- Closes the open underside of a drone's hollow rear arm, keeping grit off the leads and stiffening the arm against twist when 18 N lands on the pod at its end.
- Datum: hinge point at the arm's root, x along the arm, in the plane of its underside (mm).
- Arm's edges: y −5.8 and +8 up to x 14; ±5.8 at x 26; ±5.3 at x 96; ±8.3 at x 104. Its walls are 1.3 thick.
- The root end is cut square to the hinge axis, which lies 68° from x toward −y, about 5 from the datum on the +y side. A second cut runs parallel to that axis, 8.7 from it on the side away from the pod.
- The root wall is open for 11.4 in its middle, where the steel hinge shaft stands, 0.2 above the plane. At the pod the channel has no end wall.
- At the far end stands a round pod, 24 across, centred at x 111.9.
- Inside, screw heads come within 0.15 of the plane up to x 12, and motor leads within about 0.3 beyond x 88.
- Never opened again. 50,000 a year.

An open channel twists easily and a closed box does not, so the cover has to be joined along the whole of both long sides. At its ends there is little to join it to: the hinge shaft fills most of the root wall, and the channel runs on into the pod. The weld goes on round the root, up to the shaft from both sides. That leaves a slit of 0.2 mm under the shaft and one of 0.1 mm at the pod, which stop coarse grit but let fine sand in. So the part as drawn doesn't keep all grit out: the shaft's lower edge needs a thin line of sealant before the cover goes on, clear of the weld, and the slit at the pod needs one afterwards. I make it of PA6-GF30, like the arm, and weld it on by laser, through the cover. The joint is flat and the screw heads are close, so a weld that melts the cover down onto the arm won't do. The cover's grade must let the beam through, and the arm's must absorb it.

It is a flat moulding 1.1 mm thick that follows the arm's outline and ends in a hollow curve round the pod, with 0.1 mm to spare. Its sides slope in by 15° toward the outside.

A raised rim, 0.8 mm high and about 1 mm wide, drops into the channel with 0.15 mm of play a side at x 26 and 0.21 mm at x 88, and locates the cover across the arm for welding. Lengthwise nothing in the channel stops it, so the welding jig has to hold it clear of the pod. It runs only from x 26 to x 88. Nearer the root it would come close to the screw heads, and nearer the pod it would meet the motor's leads. The middle of the rim is left open, which keeps the section thin and even.

The part in CadQuery (millimetres):

```python
"""Right rear cover. The plane of the arm's underside, in which the brief's datum lies, is at z = 42.6 here; z points up, into the arm."""

import math
import cadquery as cq

ROTOR_X, ROTOR_Y = 137.5, 108
HIP = (54.5, 33)
HIP_SKEW = 26
ROOT_FACE = 5
REAR_REACH = math.hypot(ROTOR_X - HIP[0], ROTOR_Y - HIP[1])
REAR_SWEEP = math.degrees(math.atan2(ROTOR_Y - HIP[1], ROTOR_X - HIP[0]))
RIM = 42.6
POD = 24
EDGE = [(-14, -5.8), (26, -5.8), (96, -5.3), (104, -8.3), (104, 8.3), (96, 5.3), (26, 5.8), (14, 8), (-14, 8)]
ARM_COVER_T = 1.1


def tan(degrees):
    return math.tan(math.radians(degrees))


def polar(r, degrees):
    return r * math.cos(math.radians(degrees)), r * math.sin(math.radians(degrees))


def inset(points, by):
    """An anticlockwise outline, moved inward."""
    p = [cq.Vector(*point) for point in points]
    moved = []
    for a, b, c in zip(p[-1:] + p[:-1], p, p[1:] + p[:1]):
        u, v = (a - b).normalized(), (c - b).normalized()
        moved.append(b + (u + v) * (by / v.cross(u).z))
    return [(q.x, q.y) for q in moved]


def prism(points, root, tip, draft=1):
    """The outline at its root, narrowing toward its tip by the draft."""
    return (
        cq.Workplane("XY", origin=(0, 0, root))
        .polyline(points).close()
        .workplane(offset=tip - root)
        .polyline(inset(points, abs(tip - root) * tan(draft))).close()
        .loft(ruled=True)
    )


def rear_limit():
    """The rear arm ends square to its hinge."""
    bottom, top, r = RIM - 2, 65, 1.5
    # x along the rear hinge's axis
    root = cq.Plane((0, 0, bottom), (*polar(1, -HIP_SKEW - REAR_SWEEP), 0), (0, 0, 1))
    limit = cq.Workplane(root)
    for height in (0, top - bottom):
        by = height * tan(0.7)
        x0, x1, y0, y1 = -ROOT_FACE - 0.15 + by, 140 - by, -8.7 + by, 140 - by
        limit = (
            limit.workplane(offset=height)
            .moveTo(x0 + r, y0)
            .lineTo(x1, y0)
            .lineTo(x1, y1)
            .lineTo(x0, y1)
            .lineTo(x0, y0 + r)
            .tangentArcPoint((x0 + r, y0), relative=False)
            .close()
        )
    return limit.loft(ruled=True)


# The strip that closes an arm from below, with a tongue that locates it in the channel.
pod = cq.Workplane("XY", origin=(REAR_REACH, 0, RIM - 2)).circle((POD + 0.2) / 2).extrude(2)
cover = prism(EDGE, RIM, RIM - ARM_COVER_T, draft=15).intersect(rear_limit()).cut(pod)

tongue = [(26, -5.8 + 1.45), (96 - 8, -5.3 + 1.45), (96 - 8, 5.3 - 1.45), (26, 5.8 - 1.45)]  # it stops short of the motor's leads
result = (
    cover
    .union(prism(tongue, RIM, RIM + 0.8, draft=8))
    .cut(prism(inset(tongue, 1), RIM, RIM + 0.8, draft=-3))
)
```
